Design the shell of an open cargo basket for the nose of an off-road carrier, 50 a year. It holds up to 400 kg of loose gear and lies nose down by 8°. From the middle of the floor's underside, x aft, it is screwed to bearers by M10 at x = -105 and 353, y = ±170 mm. A 22 mm aluminium tube is welded on as its rim: its middle runs 301 mm up at y = ±350, level to x = ±150, falls to 267 mm up at x = ±436 and to 179 mm up at the ends, x = ±505, and each of its bends has a radius of 55 mm. Behind, it nests between walls 749 mm apart, and is tied to them by M8 at x = 418, 237 mm up. Lashing rings need M6 at x = -196 and -220, y = ±205. Two aluminium strips, 24 x 104 mm, stiffen each wall beside its grip, and need 5 mm rivets at x = ±132, 205, 235 and 265 mm up. Two battens, 740 mm long, 20 mm wide and 25 mm high, are welded lengthwise on the floor at y = ±85. Water and mud must run out, and hands need a grip.

I fold the shell from one blank of 3 mm 5052 aluminium, which bends and welds well and keeps the basket light. The floor is 760 x 454 mm. Sloping bilges and ends rise from it, and the bilges turn upright into walls at y = 351.5 mm, which leaves 23 mm to the outer walls for the tie. Only the corners need welds. Along the tube's straight runs the top edges keep 11 to 12 mm from its middle, so that it lies on them for welding. At the knees, x = ±436, a gap of up to 3.5 mm is left for the weld to fill. At the four corners the tube's bend cuts inside the shell: about the last 40 mm of each edge can't be welded to it, and a sharp tip of sheet stands bare, up to 19 mm from the tube. Each tip must be ground to a radius of 10 mm before the basket is painted.

The floor stays whole but for its screw holes and three drain holes, since it carries the gear. Bilges and ends are pierced with 15 mm holes, 30 mm apart in rows 21 mm apart, which opens 28% of the pierced fields and lets water and mud out. The lowest of these holes start a little above the floor, and alone would leave a puddle about 15 mm deep in the nose. So the floor has three 15 mm drain holes at x = -360, y = 0 and ±150 mm, one for each lane beside the battens, which leave only about 1 mm of water. They keep 9 mm from the bend, which would pull closer holes out of round. The model below still lacks the rounding of the four corners' tips. The walls have slanted slots for straps, 30 mm wide along the wall and 26 mm across the slant, and a grip 36 mm high in the middle. The tie's holes are 10 mm for an M8 screw, because two baskets never line up exactly.

The part in FreeCAD (millimetres):

```python
"""Front tub. Floor, pierced bilges and ends, and slotted walls, folded from one blank and welded at the corners.
The origin is the middle of the rim, 301 mm above the floor's underside."""

import math
import FreeCAD as App
import Part
from FreeCAD import Vector

CLEAR = {3: 3.4, 4: 4.5, 5: 5.5, 6: 6.6, 8: 9, 10: 11, 12: 13.5, 16: 17.5}
SEAM = 0.25


def sin(a):
    return math.sin(math.radians(a))


def cos(a):
    return math.cos(math.radians(a))


def tan(a):
    return math.tan(math.radians(a))


def four(x, y):
    return [(-x, -y), (x, -y), (x, y), (-x, y)]


BEARER_XS = (-790, -337, -270, 338)
BEARER_Y = 170
BASKET_T = 3
RAIL_D = 22
RAIL_BEND = 55
FRONT_BASKET, BASKET_TILT = (-728, 0, 1060), 8  # the middle of its rim; it lies nose down
BASKET_HALF, BASKET_FLOOR = 350, (380, 227, -301)
BASKET_RIM = [(150, 0), (436, -34), (505, -122)]
WALL_SLOTS, SLOT_W, SLOT_LEAN, SLOT_FOOT = [(178 + 60 * k, -50 - 8 * k) for k in range(5)], 30, 28, -116
MESH_D, MESH_PITCH, MESH_ROW = 15, 30, 21
FLOOR_DRAINS = [(-360, -150), (-360, 0), (-360, 150)]  # at the floor's low edge, one for each lane beside the battens
STRAP, STRAP_X, STRAP_RIVETS = (24, 104), 132, (-30, 0, 30)
RING_X, RING_Y, RING_SCREWS = -208, 205, [(-12, 0), (12, 0)]  # a lashing ring in each front corner of the floor
REAR_Z = 835
TIE_AT = (-305, 220)
TIE_HOLE = 10


def circles(d, places):
    """Cutters for round holes in a panel whose outer skin is at z = 0."""
    return [Part.makeCylinder(d / 2, BASKET_T + 2, Vector(u, v, -1)) for u, v in places]


def upright_slot(u, v, length, width):
    """Cutter for a round-ended slot along y, in a panel whose outer skin is at z = 0."""
    r, reach = width / 2, (length - width) / 2
    a, b, c, d = [Vector(u + i, v + j, -1) for i, j in four(r, reach)]
    outline = Part.Wire([
        Part.Arc(a, Vector(u, v - length / 2, -1), b).toShape(),
        Part.LineSegment(b, c).toShape(),
        Part.Arc(c, Vector(u, v + length / 2, -1), d).toShape(),
        Part.LineSegment(d, a).toShape(),
    ])
    return Part.Face(outline).extrude(Vector(0, 0, BASKET_T + 2))


def mesh(rows, reach):
    """Staggered perforation: rows are heights on the panel, and reach(height) gives the span (from, to) that is pierced."""
    places = []
    for k, v in enumerate(rows):
        start, end = reach(v)
        places += [(u, v) for i in range(-30, 31) if start <= (u := (i + k % 2 / 2) * MESH_PITCH) <= end]
    return places


def polygon(points):
    return Part.Face(Part.makePolygon(points + points[:1]))


def folded(t, inward, base, *flanges):
    """Folded sheet with an inner radius of t. Panels are drawn to sharp corners on the outer skin, and a flange is
    (its parent's number, corners). Panels that meet without a bend are held back for a weld, whose bead is left out"""
    panels = [[Vector(*p) for p in corners] for corners in (base, *(f[1] for f in flanges))]

    def normal(panel):
        return sum(((a - panel[0]).cross(b - panel[0]) for a, b in zip(panel[1:], panel[2:])), Vector()).normalize()

    def into(panel, root, line):
        way = sum(panel, Vector()) * (1 / len(panel)) - root
        return (way - line * way.dot(line)).normalize()

    def trimmed(panel, root, way, back):
        depths, kept = [(p - root).dot(way) - back for p in panel], []
        for p, q, a, b in zip(panel, panel[1:] + panel[:1], depths, depths[1:] + depths[:1]):
            if a >= 0:
                kept.append(p)
            if a * b < 0:
                kept.append(p + (q - p) * (a / (a - b)))
        return kept

    normals = [normal(panels[0]) * math.copysign(1, normal(panels[0]).dot(Vector(*inward)))]
    flats, bends = list(panels), []
    for k, (parent, _) in enumerate(flanges, 1):
        up = normals[parent]
        line = up.cross(normal(panels[k])).normalize()
        root = min(panels[k], key=lambda p: abs((p - panels[parent][0]).dot(up)))
        a, b = into(panels[parent], root, line), into(panels[k], root, line)
        angle, rises = math.degrees((a * -1).getAngle(b)), b.dot(up) > 0
        normals.append(up * cos(angle) + a * (sin(angle) * (1 if rises else -1)))
        back = (2 * t if rises else t) * tan(angle / 2)
        flats[parent], flats[k] = trimmed(flats[parent], root, a, back), trimmed(flats[k], root, b, back)
        bends.append((parent, k, root, a, b, back, angle, 2 * t if rises else -t))
    for i in range(len(panels)):
        for j in range(i + 1, len(panels)):
            shared = [p for p in panels[i] if any((p - q).Length < 1e-4 for q in panels[j])]
            if len(shared) == 2 and flanges[j - 1][0] != i:
                line = (shared[1] - shared[0]).normalize()
                back = t * tan(math.degrees(normals[i].getAngle(normals[j])) / 2) + SEAM
                for k in (i, j):
                    flats[k] = trimmed(flats[k], shared[0], into(panels[k], shared[0], line), back)
    solids = [polygon(flat).extrude(n * t) for flat, n in zip(flats, normals)]
    for parent, k, root, a, b, back, angle, centre in bends:
        line, up, start = b.cross(a).normalize(), normals[parent], root + a * back
        spans = [[(p - root).dot(line) for p in flats[i] if abs((p - root).dot(way) - back) < 1e-4] for i, way in ((parent, a), (k, b))]
        p, q = start + line * max(map(min, spans)), start + line * min(map(max, spans))
        solids.append(polygon([p, q, q + up * t, p + up * t]).revolve(start + up * centre, line, angle))
    return solids[0].multiFuse(solids[1:]).removeSplitter()


def under_rail(points):
    """The edge of a wall that a rail through these (x, z) points is welded on: its offset, with each bend cut by a chord."""
    gap, edge = RAIL_D / 2 + 0.1, []
    ways = [(Vector(*b) - Vector(*a)).normalize() for a, b in zip(points, points[1:])]
    for k, way in enumerate(ways):
        down = Vector(way.y, -way.x) * gap
        first, last = (RAIL_BEND * math.tan(way.getAngle(ways[j]) / 2) if 0 <= j < len(ways) else 0 for j in (k - 1, k + 1))
        edge += [Vector(*points[k]) + way * first + down, Vector(*points[k + 1]) - way * last + down]
    return [(p.x, p.y) for p in edge]


def toward_rail(foot, rail):
    """Where an end panel that rises from foot ends, a root gap short of its rail, in (x, z)."""
    way = (Vector(*rail) - Vector(*foot)).normalize()
    top = Vector(*rail) - way * (RAIL_D / 2 + 1.2) + Vector(way.y, -way.x) * (BASKET_T / 2)
    return top.x, top.y


def wall_window(corners, radius):
    """Cutter through both walls, from (x, z) corners that are rounded."""
    block = polygon([Vector(u, -BASKET_WALL - 1, w) for u, w in corners]).extrude(Vector(0, 2 * BASKET_WALL + 2, 0))
    return block.makeFillet(radius, [e for e in block.Edges if e.BoundBox.YLength > BASKET_WALL])


def slanted_slots(slots):
    """Parallelogram windows in a basket wall: (x at the top, z at the top, z at the foot, width)."""
    cutters = []
    for x, top, foot, width in slots:
        run = math.copysign((top - foot) * tan(SLOT_LEAN), x)
        cutters.append(wall_window([(x - width / 2, top), (x + width / 2, top), (x + width / 2 + run, foot), (x - width / 2 + run, foot)], 5))
    return cutters


def slope_plane(origin, along, rise):
    """A slanted panel's plane: x along its foot, y up its slope."""
    along, rise = Vector(*along), Vector(*rise)
    return App.Placement(Vector(*origin), App.Rotation(along, rise, along.cross(rise), "XYZ"))


BASKET_WALL = BASKET_HALF + BASKET_T / 2
NOSE = toward_rail(BASKET_FLOOR[::2], BASKET_RIM[-1])
FRONT_MOUNTS = [((x - FRONT_BASKET[0] + BASKET_FLOOR[2] * sin(BASKET_TILT)) / cos(BASKET_TILT), y) for x in BEARER_XS[:2] for y in (-BEARER_Y, BEARER_Y)]
STRAP_Z = -RAIL_D / 2 - 3 - STRAP[1] / 2
FRONT_PLACE = App.Placement(Vector(*FRONT_BASKET), App.Rotation(Vector(0, 1, 0), -BASKET_TILT))
FRONT_TIE = FRONT_PLACE.inverse().multVec(Vector(TIE_AT[0], 0, REAR_Z + TIE_AT[1]))

x, y, floor = BASKET_FLOOR
nose, crease = NOSE
edge = under_rail([(0, 0), *BASKET_RIM])[1:-1] + [NOSE]
wall = [(-u, w) for u, w in edge[::-1]] + edge
tub = folded(BASKET_T, (0, 0, 1), [(u, v, floor) for u, v in four(x, y)],
             *[(0, [(-x, s * y, floor), (x, s * y, floor), (nose, s * BASKET_WALL, crease), (-nose, s * BASKET_WALL, crease)]) for s in (-1, 1)],
             *[(0, [(s * x, -y, floor), (s * x, y, floor), (s * nose, BASKET_WALL, crease), (s * nose, -BASKET_WALL, crease)]) for s in (-1, 1)],
             *[(k, [(u, s * BASKET_WALL, w) for u, w in wall]) for k, s in ((1, -1), (2, 1))])

# walls
cutters = slanted_slots([(s * u, top, SLOT_FOOT, SLOT_W) for u, top in WALL_SLOTS for s in (-1, 1)])
handle = wall_window([(-112, -24), (112, -24), (90, -60), (-90, -60)], 10)
cutters.append(handle)
wall_holes = [(s * STRAP_X, STRAP_Z + z, 5.2) for s in (-1, 1) for z in STRAP_RIVETS]
wall_holes.append((FRONT_TIE.x, FRONT_TIE.z, TIE_HOLE))
for u, w, d in wall_holes:
    cutters.append(Part.makeCylinder(d / 2, 2 * BASKET_WALL + 2, Vector(u, -BASKET_WALL - 1, w), Vector(0, 1, 0)))

# floor
floor_holes = circles(CLEAR[10], FRONT_MOUNTS)
floor_holes += circles(CLEAR[6], [(RING_X + u, s * RING_Y) for u, _ in RING_SCREWS for s in (-1, 1)])
floor_holes += circles(MESH_D, FLOOR_DRAINS)
cutters += [hole.translated(Vector(0, 0, floor)) for hole in floor_holes]

# bilges and ends
bilge_holes = circles(MESH_D, mesh([56 + k * MESH_ROW for k in range(6)], lambda v: (-(270 + 0.9 * v), 270 + 0.9 * v)))
holes = mesh([30 + k * MESH_ROW for k in range(8)], lambda v: (52, 170 + 0.6 * v))
end_holes = circles(MESH_D, holes + [(-u, v) for u, v in holes])
end_holes += [upright_slot(u, 104, 160, 12) for u in (-22, 22)]
for s in (-1, 1):
    bilge = slope_plane((0, s * y, floor), (s, 0, 0), (0, s * (BASKET_WALL - y), crease - floor))
    end = slope_plane((s * x, 0, floor), (0, -s, 0), (s * (nose - x), 0, crease - floor))
    cutters += [hole.transformed(bilge.toMatrix()) for hole in bilge_holes]
    cutters += [hole.transformed(end.toMatrix()) for hole in end_holes]

result = tub.cut(cutters)
Part.show(result)
```
